Users of a wall-mounted hose reel set its brake, and park it, by turning this piece with wet fingers. It works radially to the axle in an M8 brass insert that lies between 26.8 and 39.5 mm from the axle's centre, flush within 0.5 mm of the hub's surface; it must press a 6.3 mm coil spring, reach a 3.6 mm stem at 29.8 mm and push it with 250 N at a finger torque of 0.4 N m, then back off 3.4 mm to free the brake without leaving the thread. The reel's arm stands 12 mm to one side of its centre line with its upper edge 56 mm from the axle's centre, the spool's wall is 26 mm to the other side, and 1,500 are needed a year.

The thread must reach 29.8 mm and still leave room for fingers under the head. A 20 mm shank puts the head's underside 9.8 mm above the hub when parked. Backed off by 3.4 mm, about 5 mm of full thread still engages.

The head is 14 mm across and 9 mm high, with a fine knurl for wet fingers. It clears the arm by 5 mm and stands more than 2 mm above the arm's edge. A wider head would grip better but take that gap.

M8 has a lead angle of about 3°, so friction holds the setting. A 1 mm chamfer starts the thread and leaves a 6 mm flat end, which bears on both stem and spring.

Stainless 303 turns easily and needs no welding here. The screw is turned from bar, knurled and passivated.

The part in CadQuery (millimetres):

```python
"""Drag screw.

The origin is on the screw's axis at the head's underside, 49.8 mm from the
axle's centre when parked; +Z points away from the axle.
"""

import cadquery as cq

M8_D = 8
EDGE = 0.5
DRAG_L = 20
DRAG_HEAD_D = 14
DRAG_HEAD_L = 9

shank = (
    cq.Workplane("XY")
    .circle(M8_D / 2)
    .extrude(-DRAG_L)
    .faces("<Z")
    .edges()
    .chamfer(2 * EDGE)
)
head = (
    cq.Workplane("XY")
    .circle(DRAG_HEAD_D / 2)
    .extrude(DRAG_HEAD_L)  # finely knurled
    .edges("%CIRCLE")
    .chamfer(EDGE)
)

result = shank.union(head)
```
